An upright shaft drives the two blades of a leaf cutter at 1,000 rpm. It hangs from its bearings, with gear and eccentric below them. Heights are from the lower bearing's underside.

- Two 6001 bearings, 12 mm bore, stacked from 0 to 16 mm up. Their inner rings are 17.1 mm across.
- Gear: 12 mm bore, from 4.5 to 15.5 mm down.
- Eccentric: 12 mm bore, from 15.5 to 24.2 mm down, with a recess for a washer and screw below.
- One 4 x 4 mm key, 18 mm long, drives both.
- Gear and eccentric must come off without loading the bearings.
- A jammed blade puts 16 N m on the shaft and 1,800 N across it, 26 mm down.
- A cavity 22 mm across leaves 5.5 mm above the bearings.
- Runs in grease; 25 a year.

The jammed blade decides the material. At the lower bearing's centre, 1,800 N x 30 mm = 54 N m acts on a 12 mm shaft of 170 mm³, about 318 MPa. Plain carbon steel would be near yield, so the shaft is turned from heat-treated 42CrMo4 and both journals are ground.

The upper journal is 12.01 mm, a light press in the bearings, because the load turns relative to their inner rings. The lower one is 11.98 mm, so gear and eccentric slip on and off by hand.

Between them a 16 mm collar, 4.5 mm long, stops the gear from below and the bearings from above. It stays inside the 17.1 mm ring.

Each end has an M5 thread for a washer and screw. Both journals end 0.2 mm short of what they carry, so the washers clamp the parts and not the shaft. The 4 mm keyway runs under gear and eccentric and ends before the collar.

CAD program (FreeCAD, mm):

```python
"""Crankshaft, upright as in use. The solid's z = 0 is its lower end, 24 mm below the lower bearing's underside.

The heights named below, such as CRANK_FOOT and GEAR_Z, are the machine's, in which that underside lies at 93.
"""

import FreeCAD as App
import Part
from FreeCAD import Vector

PITCH = {3: 0.5, 4: 0.7, 5: 0.8, 6: 1.0, 8: 1.25, 10: 1.5, 16: 1.5}  # M16 is a fine thread
BEARINGS = {6001: (12, 28, 8, 17.1), 6003: (17, 35, 10, 22.8), 6005: (25, 47, 12, 32)}  # bore, outside, width, inner ring
KEYS = {10: (3, 3, 1.8, 1.4), 12: (4, 4, 2.5, 1.8), 20: (6, 6, 3.5, 2.8), 25: (8, 7, 4, 3.3)}  # DIN 6885 by shaft: width, height, depth in shaft, in hub
KEY_L = 18
JOURNAL_FIT = 0.01
LEAD_IN = 0.5
THREAD_DEPTH = {"axle": 16, "lug": 16, "post": 13, "handle": 15, "crank": 11, "cover": 13, "retainer": 10, "backbone": 17, "stay": 15}
BIG_END_T = 5
CRANK_D = 12
CRANK_COLLAR_D = 16
GEAR_W = 10
GEAR_BOSS = (60, 1)
ECCENTRIC_Z = 64.6
ECCENTRIC_W = BIG_END_T + 0.2
ECCENTRIC_WEB = 2.5
GEAR_Z = ECCENTRIC_Z + 2 * ECCENTRIC_W + ECCENTRIC_WEB
CRANK_RECESS = (16, 4.2)
CRANK_FOOT, CRANK_BEARING_Z, CRANK_KEY_Z = ECCENTRIC_Z + CRANK_RECESS[1] + 0.2, 93, 78.7


def tapped(shape, places, size, depth):
    """Blind threads from each (point, direction) place, drilled three pitches deeper."""
    for point, direction in places:
        shape = shape.cut(Part.makeCylinder(size / 2, depth, point, direction))
        shape = shape.cut(Part.makeCylinder((size - PITCH[size]) / 2, depth + 3 * PITCH[size], point, direction))
    return shape


def revolved(points):
    """Revolves (radius, z) points about Z."""
    section = Part.makePolygon([Vector(r, 0, z) for r, z in [*points, points[0]]])
    return Part.Face(section).revolve(Vector(0, 0, 0), Vector(0, 0, 1), 360)


def stepped(steps, start=0, lead=LEAD_IN):
    """A round body from (diameter, length) steps up Z, each outside corner chamfered."""
    points, z = [(0, start)], start
    for k, (d, length) in enumerate(steps):
        before, after = steps[k - 1][0] if k else 0, steps[k + 1][0] if k + 1 < len(steps) else 0
        points += [(d / 2 - lead, z), (d / 2, z + lead)] if d - before > 2 * lead else [(d / 2, z)]
        z += length
        points += [(d / 2, z - lead), (d / 2 - lead, z)] if d - after > 2 * lead else [(d / 2, z)]
    return revolved([*points, (0, z)])


def shaft_keyway(shape, shaft, z, length=KEY_L):
    width, _, depth, _ = KEYS[shaft]
    x, r = shaft / 2 - depth, width / 2
    low, high = z - length / 2, z + length / 2
    slot = Part.Wire([
        Part.LineSegment(Vector(x, r, low + r), Vector(x, r, high - r)).toShape(),
        Part.Arc(Vector(x, r, high - r), Vector(x, 0, high), Vector(x, -r, high - r)).toShape(),
        Part.LineSegment(Vector(x, -r, high - r), Vector(x, -r, low + r)).toShape(),
        Part.Arc(Vector(x, -r, low + r), Vector(x, 0, low), Vector(x, r, low + r)).toShape(),
    ])
    return shape.cut(Part.Face(slot).extrude(Vector(depth + 1, 0, 0)))


GEAR_TOP = GEAR_Z + GEAR_BOSS[1] + GEAR_W
CRANK_TOP = CRANK_BEARING_Z + 2 * BEARINGS[6001][2]
CRANK_STEPS = [(CRANK_D - 0.02, GEAR_TOP - CRANK_FOOT), (CRANK_COLLAR_D, CRANK_BEARING_Z - GEAR_TOP), (CRANK_D + JOURNAL_FIT, CRANK_TOP - CRANK_BEARING_Z - 0.2)]

part = stepped(CRANK_STEPS)
ends = [(Vector(0, 0, 0), Vector(0, 0, 1)), (Vector(0, 0, CRANK_TOP - 0.2 - CRANK_FOOT), Vector(0, 0, -1))]
part = tapped(part, ends, 5, THREAD_DEPTH["crank"])
part = shaft_keyway(part, CRANK_D, CRANK_KEY_Z - CRANK_FOOT)

result = part
Part.show(result)
```
